This is the iron of a 24 V electromagnet that opens a spring-closed brake. Datum: the pole face, z = 0, rearward; angles about the axis; mm.

- Armature in front: 62 across, drawn in over a gap of 0.2.
- Coil: 46.9 outside, 29.1 inside, from z = 0.5 to 16. Its leads leave outward at 240 degrees and turn forward, 27.3 from the axis, into a tube of 4 outside diameter that reaches in to z = 3.5.
- Six springs, 4.2 across, push the armature away: 37 N each at a length of 12.2. They sit 27.3 from the axis, every 60 degrees from 30.
- Spacers of 7 diameter stand on the pole face at 60, 180 and 300 degrees, same radius. M4 screws through them reach 5.5 deep.
- Housing: wall at z = 22, with a seat of 62.1 bore, 2 deep. M4 screws enter 5.8 at the same three places.
- An 11 mm steel shaft turns inside.
- Yearly need: 20,000.

Soft-magnetic iron powder is pressed with the coil's groove and the notch for its leads, then sintered. Turning that groove from bar would waste much of the metal.

The inner pole, between the 18 mm bore and the groove at 29, has 406 mm². Behind the groove 6 mm of iron remain, and π × 29 × 6 = 547 mm², so the flux is not throttled there. The bore keeps 3.5 mm from the shaft, far more than the working gap, so little flux strays into it.

The outer pole, 47 to 62, carries springs and screws. Pockets of 4.5 × 12 leave about 1.5 mm of wall on both sides and give the springs their 12.2 with the gap open. Such narrow holes are drilled after sintering. The M4 holes are tapped 9 deep from both faces.

Last, the pole face is ground, since the gap is measured from it.

The part in build123d (millimetres):

```python
"""Magnet body. z = 0 is the pole face."""

from math import cos, radians, sin, tan
from build123d import *

HALF = 38  # half the radius of the facing tool, which reaches well past the rim
LEAD_IN = 0.5
TAP_DRILL = {2: 1.6, 2.5: 2.05, 3: 2.5, 4: 3.3, 5: 4.2, 12: 10.5}
MOUTH = 0.2  # chamfer at the mouth of a hole
DRILL_POINT = 140
BRAKE_D, BRAKE_BORE, BRAKE_L = 62, 18, 22
GROOVE_ID, GROOVE_OD, GROOVE_DEPTH = 29, 47, 16
BRAKE_CIRCLE, BRAKE_SCREW_TURN, SPRING_TURN, LEAD_TURN, LEAD_NOTCH = 54.6, 60, 30, 240, 6
BRAKE_THREAD, POLE_STOCK = 9, 0.15
SPRINGS = 6
SPRING_POCKET = 4.5
SPRING_DEPTH = 12
PUNCH_LAND = 0.15  # flat beside a sintered chamfer
UP = (Align.CENTER, Align.CENTER, Align.MIN)


def slope(angle):
    return tan(radians(angle))


def polar(radius, angle):
    return radius * cos(radians(angle)), radius * sin(radians(angle))


def figure(corners, plane=Plane.XY):
    """A closed sketch through corners (x, y); a third number rounds that corner."""
    with BuildSketch() as sketch:
        with BuildLine():
            Polyline(*[c[:2] for c in corners], close=True)
        make_face()
        for radius in sorted({c[2] for c in corners if len(c) > 2}):
            spots = [Vector(c[:2]) for c in corners if c[2:] == (radius,)]
            fillet([v for v in sketch.vertices() if any((Vector(v) - s).length < 1e-6 for s in spots)], radius)
    face = sketch.sketch.face()
    return plane * (face if face.normal_at().Z > 0 else -face)


def section(corners):
    """Half the section of a round feature, from corners (r, z)."""
    return figure(corners, Plane.XZ)


def hole(steps, point=True, mouth=MOUTH):
    """A hole that goes down from z = 0 in steps (diameter, depth), with a chamfered mouth and the drill's point."""
    corners, top = [(0, 1), (steps[0][0] / 2 + mouth, 1), (steps[0][0] / 2 + mouth, 0)], -mouth
    for d, depth in steps:
        corners += [(d / 2, top), (d / 2, -depth)]
        top = -depth
    corners.append((0, top - point * steps[-1][0] / 2 / slope(DRILL_POINT / 2)))
    with BuildPart() as tool:
        revolve(section(list(dict.fromkeys(corners))), Axis.Z)
    return tool.part


def on_face(points, z, back=True):
    """Places on a face across the axis, which looks to the rear or to the front."""
    return [Location((x, y, z), (0 if back else 180, 0, 0)) for x, y in points]


def faced(start, end):
    """All that lies between two machined faces."""
    return Solid.make_cylinder(2 * HALF, end - start, Plane.XY.offset(start))


BRAKE_HOLES = [polar(BRAKE_CIRCLE / 2, BRAKE_SCREW_TURN + 120 * k) for k in range(3)]
SPRING_HOLES = [polar(BRAKE_CIRCLE / 2, SPRING_TURN + 360 / SPRINGS * k) for k in range(SPRINGS)]


def coil_groove():
    """The groove for the coil, with the notch by which its leads leave."""
    with BuildSketch() as groove:
        Circle(GROOVE_OD / 2)
        with PolarLocations(BRAKE_CIRCLE / 2, 1, LEAD_TURN):
            Rectangle(BRAKE_D - GROOVE_OD, LEAD_NOTCH)
        Circle(GROOVE_ID / 2, mode=Mode.SUBTRACT)
    return groove.sketch


def pressed_magnet_body():
    rim, land = BRAKE_D / 2, PUNCH_LAND
    lead_in = [(rim, BRAKE_L - LEAD_IN), (rim - land, BRAKE_L - LEAD_IN), (rim - land - LEAD_IN, BRAKE_L)]
    with BuildPart() as green:
        revolve(section([(BRAKE_BORE / 2, -POLE_STOCK), (rim, -POLE_STOCK), *lead_in, (BRAKE_BORE / 2, BRAKE_L)]), Axis.Z)
        extrude(coil_groove(), amount=GROOVE_DEPTH, both=True, mode=Mode.SUBTRACT)
    return green.part


with BuildPart() as body:
    add(pressed_magnet_body())
    add(faced(0, BRAKE_L), mode=Mode.INTERSECT)
    with Locations(SPRING_HOLES):
        Cylinder(SPRING_POCKET / 2, SPRING_DEPTH, align=UP, mode=Mode.SUBTRACT)
    with Locations(on_face(BRAKE_HOLES, 0, back=False) + on_face(BRAKE_HOLES, BRAKE_L)):
        add(hole([(4, BRAKE_THREAD), (TAP_DRILL[4], BRAKE_L / 2)], point=False), mode=Mode.SUBTRACT)

result = body.part
```
